When a 105 kg field robot backs into a post, this piece must touch first and take the push of its driven wheels, at most 620 N before the tyres slide, anywhere along its middle. It is held on the flat rear wall by four M6 threads at 160 mm to each side of the centre line and 18 mm above and below its own mid-height; higher on the same wall, a key and a stop button with a 40 mm head, one at 150 mm to each side of the centre line, stand up to 44 mm out. Three a year are wanted, for outdoor use where hands and legs brush past.

The post must meet this piece before it meets the key, so I stand it 60 mm off the wall, 16 more than the key. A folded strip does that in one piece: an 84 mm high front, two legs 360 mm apart, and two feet, turned inward, with the 6.6 mm holes.

The width comes from the key, which reaches to 161 mm from the centre line, and the stop button, which reaches to 170. With the feet outside the legs, and the legs 260 mm apart, the front would end at 135, and a thin post beyond it would strike them first. With the feet inside, it ends at 185 and is flat to 174. An angled hex key reaches the screws from above and below, in the 50 mm between feet and front. The feet are bent first, and a gooseneck punch then reaches past them to bend the legs.

The front bends most with the push in the middle. Taken as a simple beam, 620 × 365 / 4 = 57 N m on a section of 84 × 4.76² / 6 = 317 mm³ gives 178 MPa, and 5052-H32 yields at 193. A strip 60 mm high would come to 250. The legs hold the ends partly, so the real figure is lower. In 3 mm sheet it would be 219 MPa even with both ends clamped, so 4.76 mm it is, laser-cut and bent with an inner radius of 6 mm. The edges are broken and the piece is powder coated, since people brush against it.

The part in build123d (millimetres):

```python
"""Bumper."""

from build123d import *

FOIL = 0.91
THIN = 1.9
SHEET = 3.04
THICK = 4.76
BEND_R = {FOIL: 1, THIN: 2, SHEET: 4, THICK: 6}  # inner radius for each thickness
CLEAR = {3: 3.4, 4: 4.5, 5: 5.5, 6: 6.6, 8: 9}
BUMPER_OUT = 60
BUMPER_X = 180  # the front reaches past the key and the stop button
BUMPER_FOOT = 35
BUMPER_H = 84
BUMPER_SCREWS = [(x * (BUMPER_X - 20), z) for x in (-1, 1) for z in (-18, 18)]
Y = Vector(0, 1, 0)
Z = Vector(0, 0, 1)


def pierce(d, points, along=Z, depth=15):
    """Holes through a wall, from depth before each point to depth behind it."""
    with Locations(*[Plane(Vector(p), z_dir=along) for p in points]):
        Cylinder(d / 2, 2 * depth, mode=Mode.SUBTRACT)


def outline(points, plane=Plane.XY, radii=()):
    """A polygon as a sketch; radii are (corner, radius)."""
    with BuildSketch(plane) as shape:
        Polygon(*points, align=None)
        for corner, r in radii:
            fillet(shape.vertices().sort_by_distance(Vector(corner))[0], r)
    return shape.sketch


def prism(points, plane, span, radii=(), mode=Mode.ADD):
    """A polygon, extruded between two heights above its plane."""
    extrude(outline(points, plane.offset(span[0]), radii), amount=span[1] - span[0], dir=plane.z_dir, mode=mode)


def beside(line, t):
    """The line that runs t to the left of this one."""
    line = [Vector(p) for p in line]
    left = [Z.cross(b - a).normalized() for a, b in zip(line, line[1:])]
    return [p + (m + n) * (t / (1 + m.dot(n))) for p, m, n in zip(line, left[:1] + left, left + left[-1:])]


def fold(face, t, plane, span, radii=None, mode=Mode.ADD):
    """Bent sheet: face is the line of one face in section, and the metal lies to its left."""
    face, back, bends = beside(face, 0), beside(face, t), []
    for k, r in enumerate(radii or [BEND_R[t]] * (len(face) - 2), 1):
        inner, outer = (back, face) if (face[k] - face[k - 1]).cross(face[k + 1] - face[k]).Z > 0 else (face, back)
        bends += [(inner[k], r), (outer[k], r + t)]
    prism([(p.X, p.Y) for p in face + back[::-1]], plane, span, bends, mode)


end = BUMPER_X - BUMPER_FOOT  # the feet turn inward
with BuildPart() as bumper:
    fold([(-end, THICK), (-BUMPER_X, THICK), (-BUMPER_X, BUMPER_OUT - THICK), (BUMPER_X, BUMPER_OUT - THICK), (BUMPER_X, THICK), (end, THICK)], THICK, Plane.XY, (-BUMPER_H / 2, BUMPER_H / 2))
    pierce(CLEAR[6], [(x, 0, z) for x, z in BUMPER_SCREWS], Y)

result = bumper.part
```
